- A six-axis arm stands on this piece, which passes its loads into the frame of a mobile base.
- Datum: the arm's vertical axis, and the tops of two cross rails at z = 0. The rails run along x, are 40 mm wide, and are centred at y = ±88.
- The arm's foot is 212 mm across and sits at z = 24, flush with the surrounding deck. The deck's hole is 216 mm.
- Six M10 screws on a 184 mm circle, the first 30° from x, reach 21 mm below the foot.
- Two 8 mm locating pins at x = ±85 need 12 mm of depth.
- The arm's harness comes up the middle through a bush for a 50 mm hole.
- Load: 520 N down and 300 N m of tilting held for long periods, 450 N m at peaks.
- Yearly need: 60.

At the 450 N m peak the most loaded screw pulls with 2 × 450 / (6 × 0.092) = 1.6 kN. M10 threads cut straight into 24 mm of S235 carry that easily, with 21 mm engaged. Steel also welds directly to the rails.

The piece is a laser-cut disc of 212 mm, so the whole rim of the foot is backed and a 2 mm gap remains to the deck. Its radius of 106 mm spans nearly the full width of both rails, which end at 108. Two of the screws stand right above the rails; they stop 3 mm short of them.

Welding pulls a plate out of flat, and the foot needs a true seat. The top is therefore faced and the pin holes reamed only once the plate is in the frame. The holes are 0.02 mm under size, 12 mm deep, and hold the pins by press fit. A 50 mm hole in the middle takes the harness bush.

The model, in build123d:

```python
"""Arm plate."""

import math
from build123d import *

PRESS = 0.02  # interference of a dowel


def sin(degrees):
    return math.sin(math.radians(degrees))


def cos(degrees):
    return math.cos(math.radians(degrees))


def circle_points(radius, count, start=0):
    return [(radius * cos(start + 360 * k / count), radius * sin(start + 360 * k / count)) for k in range(count)]


FOOT_D = 212
FOOT_PCD = 184
FOOT_BOLTS = 6
FOOT_BOLT_START = 30
DOWEL_R = 85
DOWEL_ANGLES = (0, 180)
DOWEL_D = 8
DOWEL_DEPTH = 12
ARM_PLATE_T = 24
HARNESS_HOLE = 50
FOOT_BOLT_POINTS = circle_points(FOOT_PCD / 2, FOOT_BOLTS, FOOT_BOLT_START)
DOWEL_POINTS = [(DOWEL_R * cos(a), DOWEL_R * sin(a)) for a in DOWEL_ANGLES]


def make_plate(outline, thickness, taps=()):
    """A flat piece on z = 0, with its tapped holes."""
    with BuildPart() as plate:
        extrude(outline, thickness)
        for d, points in taps:
            with Locations(*points):
                Hole(d / 2)
    return plate.part


def arm_plate_outline():
    with BuildSketch() as outline:
        Circle(FOOT_D / 2)
        Circle(HARNESS_HOLE / 2, mode=Mode.SUBTRACT)
    return outline.sketch


with BuildPart() as plate:
    add(make_plate(arm_plate_outline(), ARM_PLATE_T, [(10, FOOT_BOLT_POINTS)]))
    with Locations(*[(x, y, ARM_PLATE_T) for x, y in DOWEL_POINTS]):
        Hole((DOWEL_D - PRESS) / 2, DOWEL_DEPTH)

result = plate.part
```
